Behind the left side of a robot's plastic shell sit six infrared distance sensors, and this part holds them. It also takes two 3.5 mm tapping screws of a removable lower shell. The datum is the seam between the two shells, both 3.5 mm thick, on a plan curve of about 627 mm radius, which tightens to 240 from 301 mm after the first window. Above it the fixed shell leans in by 14 to 19 degrees; below it the removable one is nearly upright. The sensor windows, 18 x 33 mm and counted from the robot's front, are centred 35 mm above the seam and 61.5 apart along the curve. The screws come 12 mm below it, 9 mm before the first window and 168 after it. Each sensor is 13 x 29.5 x 13.5 mm deep, with 3.2 mm holes 37 mm apart in its 1.5 mm ears, and must look out level from 5 mm behind the shell. Neighbouring parts stand 20 mm before the first window and 19 beyond the last. Fingers must not reach the sensors' sides. 100 a year, indoors.

Six sensors have to look out level through a wall that both curves and leans, so every seat has a different shape where it meets the shell. Printed PA12 gives that without a mould, and it all comes as one piece.

A 4 mm strip follows the shells with 0.15 mm for glue. It is bonded to the fixed shell and hangs 22 mm below the seam, where two bosses 9 mm thick take the lower shell's screws. That way the same piece aligns the two shells.

Each sensor goes in from inside: its upper ear drops on a 2.8 mm peg and one screw holds the lower ear, so it can be changed without touching the glue. A niche with 2 mm cheeks joins the seat to its window and keeps fingers out.

CAD program (build123d, mm):

```python
"""Left rail, as it lies in the robot: z is the height above the floor, with the seam at 272; -y is the front and +x the left.

The skirt is the fixed shell, the band the removable one, and a ranger is a sensor.
"""

import functools
import math
from build123d import *

WALL = 3.5  # formed ABS shells
BOND = 0.15  # glue line behind the shells
SEAM = 0.6
BASE_PLAN = (-60, 258, (480, 90), (235, 500, 150, 240, 0))
SKIRT_PLAN = (-10, 201, (450, 22), (138, 500, 105, 180, 0))
BUMPER_TOP, SKIRT_Z, SKIRT_PLAN_Z = 116, 272, 495
BAND_Z = BUMPER_TOP + SEAM  # the band slides off over the bumper
BAND_TUCK = 4  # the band's foot lies this far inside the base plan
SKIRT_EDGE_R, SKIRT_SLANT = 7, 1.045
HOOD_AT = Location((0, -301, 471), (34.5, 0, 0))
TORSO_AT = Location((0, -72, 458), (-8, 0, 0))
WINDOW_W = 18
SKIRT_WINDOW_Z, SKIRT_WINDOW_FIRST, SKIRT_WINDOW_PITCH, SKIRT_WINDOWS = 307, 31, 61.5, 10
REAR_WINDOW_PITCH, REAR_WINDOWS, REAR_BAND_SCREWS = 70, 5, (70, 280)  # a side, along the plan from its back: the ring of rangers is closed
BAND_SCREW_Z, BAND_SCREWS = 260, (99, 268, 445)  # along the plan from its nose
RAIL_Z, RAIL_T, RAIL_SPLIT_Y, RAIL_END_Y, RAIL_REAR_X = 250, 4, -367, -35, 125
RANGER, RANGER_GAP, RANGER_PITCH, RANGER_EAR, SEAT_T, SEAT_FOOT = (13, 29.5, 13.5), 5, 37, (7.5, 1.5), 10, (-29, -23)
SHELL_POST_RUNS, SHELL_POST_IN, POST_LUG = (185, -0.01), 28, (28, 8, 6)  # along the plan, in from it; diameter, roof and depth of a post's socket
BATTERY_Y = -217
DECK_Z = 300
POST_D = 20
SIDES = (-1, 1)
Z = Vector(0, 0, 1)
LOW = (Align.CENTER, Align.CENTER, Align.MIN)
CUT = Mode.SUBTRACT


def polar(r, degrees):
    return r * math.cos(math.radians(degrees)), r * math.sin(math.radians(degrees))


def facing(at, way, x_dir=None):
    return Location(Plane(origin=at, x_dir=x_dir, z_dir=way))


def block(x, y, z, mode=Mode.ADD):
    """A box between pairs of coordinates."""
    with Locations((sum(x) / 2, sum(y) / 2, sum(z) / 2)):
        Box(abs(x[1] - x[0]), abs(y[1] - y[0]), abs(z[1] - z[0]), mode=mode)


def rod(d, z0, z1, mode=Mode.ADD):
    with Locations((0, 0, (z0 + z1) / 2)):
        Cylinder(d / 2, abs(z1 - z0), mode=mode)


def quarter(half, deep, face, corner=None, side=None, draft=0):
    """Tangent arcs (x, y, radius, from, to) from the middle of a face round to the widest line."""
    first = (0, deep - face)
    if corner is None:
        side = (half**2 + first[1] ** 2 - face**2) / (2 * (half - face))
        turn = math.degrees(math.atan2(side - half, first[1]))
        return [(*first, face, 0, turn), (half - side, 0, side, turn, 90)]
    last = (half - polar(side, draft)[0], -polar(side, draft)[1])
    apart, way = math.dist(first, last), math.degrees(math.atan2(last[1] - first[1], last[0]))
    swing = math.degrees(math.acos((apart**2 + (face - corner) ** 2 - (side - corner) ** 2) / (2 * apart * (face - corner))))
    middle = max(((polar(face - corner, way + k * swing)[0], first[1] + polar(face - corner, way + k * swing)[1]) for k in SIDES), key=sum)
    a, b = (math.degrees(math.atan2(middle[0] - c[0], middle[1] - c[1])) for c in (first, last))
    return [(*first, face, 0, a), (*middle, corner, a, b), (*last, side, b, 90 - draft)]


def arcs(plan):
    """The plan's +x half, from nose to back; an angle is that of the outward normal, from -y."""
    y, half, front, rear = plan
    return [(cx, y - cy, r, a, b) for cx, cy, r, a, b in quarter(half, *front)] + [(cx, y + cy, r, 180 - b, 180 - a) for cx, cy, r, a, b in quarter(half, *rear)[::-1]]


def on_arc(arc, angle, out=0, z=0):
    return Vector(arc[0] + polar(arc[2] + out, angle)[1], arc[1] - polar(arc[2] + out, angle)[0], z)


def outline(plan, z, out=0):
    half = arcs(plan)
    nose, back = half[0], half[-1]
    ring = [(-x, y, r, -b, -a) for x, y, r, a, b in half[-2:0:-1]] + [(*nose[:3], -nose[4], nose[4])] + half[1:-1] + [(*back[:4], 360 - back[3])]
    ends = [(on_arc(p, p[4], out, z) + on_arc(q, q[3], out, z)) / 2 for p, q in zip(ring[-1:] + ring, ring)]
    return Wire([Edge.make_three_point_arc(a, on_arc(arc, (arc[3] + arc[4]) / 2, out, z), b) for arc, a, b in zip(ring, ends, ends[1:] + ends[:1])])


def station(plan, run, z, side=1):
    """The point and outward normal at a run along the plan from its nose; a negative run counts from its back."""
    lengths = [arc[2] * math.radians(arc[4] - arc[3]) for arc in arcs(plan)]
    run %= sum(lengths)
    for arc, length in zip(arcs(plan), lengths):
        if run <= length:
            angle = arc[3] + math.degrees(run / arc[2])
            at = on_arc(arc, angle, 0, z)
            return Vector(side * at.X, at.Y, z), Vector(side * polar(1, angle)[1], -polar(1, angle)[0], 0)
        run -= length


def surface(solid, at, way):
    """Where a line leaves the solid going that way, and the normal there."""
    return max(solid.find_intersection_points(Axis(at, way)), key=lambda hit: hit[0].dot(Vector(way)))


def upright(at, way):
    """A frame with z that way and y upward."""
    return facing(at, way, Z.cross(way))


def round_base(runs, inset=0):
    """Places on both sides of the base, at those runs along its plan and that far inside it."""
    places = [at - way * inset for run in runs for at, way in (station(BASE_PLAN, run, 0, side) for side in SIDES)]
    return sorted({(round(at.X) + 0, round(at.Y)) for at in places})


SHELL_POSTS = round_base(SHELL_POST_RUNS, SHELL_POST_IN)
BOSS_D, PILOT = 7, {2.9: 2.3, 3.5: 2.8}


@functools.cache
def band_body(inset=0, past=0):
    tuck = BAND_TUCK / (SKIRT_Z - BAND_Z)
    return Solid.make_loft([outline(BASE_PLAN, z, -inset - tuck * (SKIRT_Z - z)) for z in (BAND_Z - past, SKIRT_Z + past)], True)


@functools.cache
def skirt_sides(inset=0):
    return Solid.make_loft([outline(plan, z, -inset * SKIRT_SLANT) for plan, z in ((BASE_PLAN, SKIRT_Z), (SKIRT_PLAN, SKIRT_PLAN_Z))], True)


@functools.cache
def skirt_body(inset=0):
    body = skirt_sides(inset).split(Plane(HOOD_AT).offset(-inset), Keep.BOTTOM).split(Plane(TORSO_AT).offset(-inset), Keep.BOTTOM).solid()
    tops = body.faces().filter_by(GeomType.PLANE).sort_by(Axis.Z)[1:]
    return body.fillet(SKIRT_EDGE_R - inset, list({edge for top in tops for edge in top.edges()}))


def on_skin(body, plan, run, z, side):
    """A frame on the skin at a run along the plan; its z points out, level."""
    at, way = station(plan, run, z, side)
    return upright(surface(body, at, way)[0], way)


def ranger_behind(window, room):
    """The frame on the back of the ranger that looks through that window."""
    way, top = Plane(window).z_dir, Z * RANGER[1] / 2
    return upright(surface(room, window.position + top, way)[0] - top - way * (RANGER[2] + RANGER_GAP), way)


SKIRT_RUNS = [SKIRT_WINDOW_FIRST + k * SKIRT_WINDOW_PITCH for k in range(SKIRT_WINDOWS)] + [-(k + 0.5) * REAR_WINDOW_PITCH for k in range(REAR_WINDOWS)][::-1]
SKIRT_WINDOW_FRAMES = [on_skin(skirt_sides(), BASE_PLAN, run, SKIRT_WINDOW_Z, side) for side in SIDES for run in SKIRT_RUNS]
SKIRT_RANGERS = [ranger_behind(window, skirt_sides(WALL)) for window in SKIRT_WINDOW_FRAMES]
BAND_SCREW_FRAMES = [facing(*surface(band_body(), *station(BASE_PLAN, run, BAND_SCREW_Z, side))) for side in SIDES for run in (*BAND_SCREWS, *[-run for run in REAR_BAND_SCREWS])]


def ranger_seats(frames, room=None):
    """A ranger goes in from inside the shell: its upper ear on a peg, the lower under a screw."""
    half, top, ear = WINDOW_W / 2 + 2.5, RANGER_PITCH / 2 + 4, RANGER_EAR[1]
    with BuildPart() as seats:
        with Locations(*frames):
            block((-half, half), (SEAT_FOOT[0] if room else -top, top), (ear, 45 if room else ear + SEAT_T))
            block((2 - half, half - 2), (SEAT_FOOT[1], top), (ear + SEAT_T, 45), CUT)  # a niche, whose cheeks keep fingers out
            Box(RANGER[0] + 0.6, RANGER[1] + 0.6, ear + SEAT_T, align=LOW, mode=CUT)
        if room:
            add(room, mode=Mode.INTERSECT)
        with Locations(*frames):
            with Locations((0, RANGER_PITCH / 2)):
                rod(2.8, -1, ear)
            with Locations((0, -RANGER_PITCH / 2)):
                rod(PILOT[2.9], ear, ear + SEAT_T, CUT)
    return seats.part


def post_lugs(places):
    """Sockets that stand on the robot's posts and carry the fixed shell; this rail has none."""
    d, roof, deep = POST_LUG
    tops = [Pos(*p, DECK_Z) for p in places]
    with BuildPart() as lugs:
        for top in tops:
            way = surface(skirt_sides(WALL), top.position, top.position - Vector(0, BATTERY_Y, DECK_Z))[1]
            with Locations(upright(top.position, Vector(way.X, way.Y))):
                block((-d / 2, d / 2), (SKIRT_WINDOW_Z + SEAT_FOOT[0] - DECK_Z, roof), (0, 2 * SHELL_POST_IN))
        with Locations(*tops):
            rod(d, -deep, roof)
            rod(POST_D + 0.6, -deep, 0, CUT)
            with Locations((0, 0, -deep)):
                Cone(POST_D / 2 + 2.3, POST_D / 2 + 0.3, deep / 2, align=LOW, mode=CUT)
            rod(POST_D + 4.6, -40, -deep, CUT)
        add(skirt_body(WALL + BOND), mode=Mode.INTERSECT)
    return lugs.part


def inside(frames, x, y):
    return [frame for frame in frames if x[0] < frame.position.X < x[1] and y[0] < frame.position.Y < y[1]]


RAIL_ZONES = {
    "Nose rail": ((-300, 300), (-600, RAIL_SPLIT_Y - 0.5)),
    "Right rail": ((-300, 0), (RAIL_SPLIT_Y + 0.5, RAIL_END_Y)),
    "Left rail": ((0, 300), (RAIL_SPLIT_Y + 0.5, RAIL_END_Y)),
    "Right quarter rail": ((-300, -RAIL_REAR_X - 1), (RAIL_END_Y + 1, 300)),
    "Left quarter rail": ((RAIL_REAR_X + 1, 300), (RAIL_END_Y + 1, 300)),
    "Rear rail": ((-RAIL_REAR_X, RAIL_REAR_X), (0, 300)),
}


def skirt_rail(x, y):
    seats = ranger_seats(inside(SKIRT_RANGERS, x, y), skirt_body(WALL + 1))
    posts = [p for p in SHELL_POSTS if x[0] < p[0] < x[1] and y[0] < p[1] < y[1]]
    lugs = [post_lugs(posts)] if posts else []
    with BuildPart() as rail:
        for body in (band_body, skirt_sides):
            add(body(WALL + BOND))
        for body in (band_body, skirt_sides):
            add(body(WALL + BOND + RAIL_T), mode=CUT)
        block(x, y, (RAIL_Z, SKIRT_WINDOW_Z + SEAT_FOOT[1] + 0.5), Mode.INTERSECT)
        add([seats, *lugs])
        with Locations(*inside(BAND_SCREW_FRAMES, x, y)):
            rod(BOSS_D + 2, -WALL - 2, -WALL - 11)
            rod(PILOT[3.5], 0, -WALL - 11, CUT)
    return rail.part


result = skirt_rail(*RAIL_ZONES['Left rail'])
```
